The head of a sprue picker turns 90 degrees by hand, counterclockwise from above as it leaves its working end, on a fixed steel disc, 150 mm across; this part is the moving half of that swivel. From the swivel axis, the fixed disc offers a spigot of 39.94 mm, 10 high, an 8 mm stop pin at radius 46 that must end the turn both ways, and an 8 mm index pin at radius 62, in line with the stop pin at the working end, which rises 7 mm and has a 0.8 mm chamfer. Above, the head's cast foot has a 60 mm locating bore, 5 deep, and four M8 screws that reach 8 mm below it, at ±47 mm across the line of the two pins and ±44 mm along it when the head is at its working end. A clamp washer of 50 mm presses down round the spigot and must never touch the spigot's top. Jolts of 170 N m pass through the index pin. We need 400 a year.

It is a plain bearing, a stop and a flange in one, so I turn it from an S235 slug. The flange is 150 mm across and 9 thick. The 40 mm bore runs on the spigot. A boss of 59.94 mm, 3 high, centres the foot and brings the washer's seat to 12 mm, 2 above the spigot, so the clamp always pulls on this part.

The stop is an arc slot, 8.4 wide, milled right through at radius 46. Its ends are set 0.25 degrees short to take out the 0.2 mm of side clearance, so the pin stops it after exactly 90 degrees. The index hole is 8.2 mm: 170 N m / 0.062 m = 2.7 kN, which on the 8 x 6.2 mm that the pin fills is 55 MPa of bearing pressure. Four M8 threads go through the full 9 mm, enough for the screws' 8.

The part in CadQuery (millimetres):

```python
"""Turntable."""

import math
import cadquery as cq


def corners(a, b):
    return [(a, b), (-a, b), (-a, -b), (a, -b)]


SWIVEL = 90
FLANGE_D = 150
TABLE_T = 9
FOOT_BOLTS = corners(47, 44)
FOOT_BOLT_D = 8
SPIGOT_D = 40
PILOT_D = 60
PILOT_H = 3
STOP_PIN_D = 8
STOP_R = 46
STOP_SLOT = 8.4
INDEX_AT = (0, 62)
INDEX_PIN_D = 8

TABLE_PROFILE = [(SPIGOT_D / 2, 1), (SPIGOT_D / 2 + 1, 0), (FLANGE_D / 2 - 0.5, 0), (FLANGE_D / 2, 0.5), (FLANGE_D / 2, TABLE_T - 0.5), (FLANGE_D / 2 - 0.5, TABLE_T), (PILOT_D / 2 - 0.03, TABLE_T),
                 (PILOT_D / 2 - 0.03, TABLE_T + PILOT_H - 0.5), (PILOT_D / 2 - 0.5, TABLE_T + PILOT_H), (SPIGOT_D / 2, TABLE_T + PILOT_H)]


def polar(r, angle):
    return (r * math.cos(math.radians(angle)), r * math.sin(math.radians(angle)))


def stop_slot():
    """The turntable's arc slot, whose ends meet the stop pin."""
    short = math.degrees((STOP_SLOT - STOP_PIN_D) / 2 / STOP_R)
    start, end = 90 - SWIVEL + short, 90 - short
    middle = (start + end) / 2
    inner, outer = STOP_R - STOP_SLOT / 2, STOP_R + STOP_SLOT / 2
    return (
        cq.Workplane("XY")
        .moveTo(*polar(outer, start))
        .threePointArc(polar(outer, middle), polar(outer, end))
        .tangentArcPoint(polar(inner, end), relative=False)
        .threePointArc(polar(inner, middle), polar(inner, start))
        .tangentArcPoint(polar(outer, start), relative=False)
        .close()
        .extrude(TABLE_T)
    )


foot_holes = cq.Workplane("XY").pushPoints(FOOT_BOLTS).circle(FOOT_BOLT_D / 2).extrude(TABLE_T)
index_hole = cq.Workplane("XY").center(*INDEX_AT).circle((INDEX_PIN_D + 0.2) / 2).extrude(TABLE_T)

table = (
    cq.Workplane("XZ")
    .polyline(TABLE_PROFILE)
    .close()
    .revolve(360, (0, 0, 0), (0, 1, 0))
    .cut(stop_slot())
    .cut(foot_holes)
    .cut(index_hole)
)

result = table
```
